Thin plastic covers on a robot's limbs need a soft mount that holds them off the metal. One part should serve everywhere, 26 a year.

- **Legs, eight places:** the cover's inner face is 12 mm from the link's face. The link is flat over 90 mm of width, with a strip 15 mm high at each end of its web, pierced by three slots of 24 × 8 mm.
- **Forearms, four places:** again 12 mm, along a blade 22 to 34 mm wide. Windows up to 15 mm wide run down its middle, with 4 mm cross-bars 36 mm apart.
- **Battery tray, one place:** it backs the tray's wall, 9.7 mm from the trunk's back plate.

On the limbs a hook-and-loop pair, 2 mm thick when mated, goes between this part and the cover, which is pulled off by hand.

The three gaps nearly agree: 12 mm less 2 mm of tape is 10 mm, and the tray leaves 9.7 mm. A foam bar 10 mm thick therefore fits them all, and is squeezed by 0.3 mm behind the tray so that it can't rattle. It is laser-cut from sheet and glued in place.

Its length of 88 mm stays within the link's 90 mm flat, clear of the bends. Its width of 14 mm suits the 15 mm strip. The tape is cut to the same outline, so it has the bar's full face to stick to.

The forearm is the poor fit. Near the hand the bar is no wider than the windows under it and is held mainly on two 4 mm cross-bars. That bond must outlast the tape's peel, and is to be tested.

The model, in FreeCAD:

```python
"""Foam bar."""

import FreeCAD as App
import Part
from FreeCAD import Vector

BAR_L, BAR_W, BAR_T = 88, 14, 10  # foam bar under a cover
x = BAR_L
y = BAR_W
t = BAR_T
r = 2

block = Part.makeBox(x, y, t, Vector(-x / 2, -y / 2, 0))
corners = [
    e for e in block.Edges
    if e.BoundBox.ZLength > t / 2
]
block = block.makeFillet(r, corners)

result = block
Part.show(result)
```
